- Two of these hold the nose rail of a parking robot out in front of its frame. The rail carries the bumper and the towing eye. One of each pair also holds the corner scanner's shelf on its top.
- Datum: the underside of the frame's front cross tube, 75 mm above the floor. The tube is 60 mm wide from back to front.
- The nose rail is a tube 60 mm wide and 40 mm high, its top level with that underside. Its rear face lies 168 mm ahead of the cross tube's front face.
- Ground clearance: at least 20 mm.
- Load: towing pulls with 8 kN, shared by both arms, at 25 mm above the datum. The eye sits at the middle of the rail, and the arms' centres are 1340 mm apart.
- 160 a year, for damp garages.

The arm lies under the cross tube and butts against the rail. It overlaps the tube's full 60 mm, so it can be welded along both sides, and its length is 60 + 168 = 228 mm.

A section 40 mm high matches the rail and leaves 35 mm to the floor. Each arm takes 4 kN, which acts 45 mm above its axis. In a 60 x 40 x 3 tube, pull and this bending give about 7 + 26 = 33 MPa. The rail also bows forward between the arms, and its welded ends bend them sideways with up to 8 kN x 1340 mm / 8 = 1.34 kN m each. Over a section modulus of 8.6 cm³ that adds 156 MPa. The sum of 189 MPa is just over half the yield of S355, so the 3 mm wall is enough. The 60 mm side lies flat, which gives a broad seat under the cross tube.

Two square saw cuts finish the piece. It has no holes and is painted with the welded frame.

The part in CadQuery (millimetres):

```python
"""Nose arm."""

import cadquery as cq

LENGTH = 3650
COVER_T = 2
MODULE_Y = 1300
LIGHT = (60, 40, 3, 5)  # tube: width, height, wall, corner radius
MODULE_BAY = 470
NOSE_RAIL_Y = LENGTH / 2 - COVER_T - LIGHT[0] / 2
NOSE_ARM_FROM = MODULE_Y + MODULE_BAY / 2


def sawn_tube(section, length):
    """Hollow section along X about the origin."""
    w, h, wall, r = section
    outer = cq.Workplane("XY").box(length, w, h).edges("|X").fillet(r)
    bore = cq.Workplane("XY").box(length, w - 2 * wall, h - 2 * wall).edges("|X").fillet(r - wall)
    return outer.cut(bore)


result = sawn_tube(LIGHT, NOSE_RAIL_Y - LIGHT[0] / 2 - NOSE_ARM_FROM)
```
